Three instruments, two cameras and a lamp, sit side by side in a tilting carrier. The carrier holds the lower half of each; this part closes over the upper half. The first instrument's centre is the datum.

- Centres at 0, 62 and 124 mm, all in one plane. Each body has a waist 50 mm across and 30.2 mm wide, between 54 mm shoulders.
- The carrier's top face lies 0.5 mm below that plane. It has M5 threads, 16 mm deep, at -31, 31, 93 and 155 mm. M5 x 50 screws are in stock.
- Upright ends of the carrier stand at -42 and 166 mm.
- A 200 N push along an instrument's axis must not shift it.
- Seawater, to 600 m.
- 12 are made a year.

To hold three bodies at once, one cap has to grip each of them before it touches the carrier. Its underside therefore stops 0.5 mm above the centre plane, which leaves a 1 mm gap to the carrier for the screws to close on.

It is cut from 30 mm acetal, which fills the 30.2 mm waists, so the shoulders take the 200 N push and not friction. On half a shoulder that is about 1.2 MPa. Acetal is also kind to the instruments' coating.

The three seats are 50 mm across. Between them 12 mm of plastic is left, and a 5.5 mm screw hole goes through the middle of each web and each end. A screw on both sides of every body loads it evenly.

The cap is 198 mm long, 5 mm short of the carrier's uprights at each end. Its top lies 36 mm above the centres. That leaves 11 mm over each seat, and lets a 50 mm screw reach 13.5 mm into its thread.

The part in CadQuery (millimetres):

```python
"""Carrier cap. x runs along the row, with the first instrument's centre at x = -89; y points up from the centres, and z along the instruments.

CAP_Y, y0, y1 and the y of seats and screws are places along the row, so they are x here.
"""

import cadquery as cq

CLEAR = {3: 3.4, 4: 4.5, 5: 5.5, 6: 6.6, 8: 9, 10: 11, 12: 13}
LENS_D, CARRIER_SEATS, CARRIER_PITCH, CARRIER_H, CARRIER_T, SPLIT = 50, (-89, -27, 35), 62, 36, 30, 0.5
CAP_Y = (-126, 72)
CARRIER_SCREWS = [CARRIER_SEATS[0] + CARRIER_PITCH * (k - 0.5) for k in range(4)]

y0, y1 = CAP_Y
body = (
    cq.Workplane("XY", origin=(y0, SPLIT, 0))
    .box(y1 - y0, CARRIER_H - SPLIT, CARRIER_T, centered=(False, False, True))
    .edges("|Z and >Y")
    .fillet(1.5)
)
seats = (
    cq.Workplane("XY")
    .pushPoints([(y, 0) for y in CARRIER_SEATS])
    .circle(LENS_D / 2)
    .extrude(CARRIER_T / 2, both=True)
)
screws = (
    cq.Workplane("XZ", origin=(0, CARRIER_H, 0))
    .pushPoints([(y, 0) for y in CARRIER_SCREWS])
    .circle(CLEAR[5] / 2)
    .extrude(CARRIER_H)
)

result = body.cut(seats).cut(screws)
```
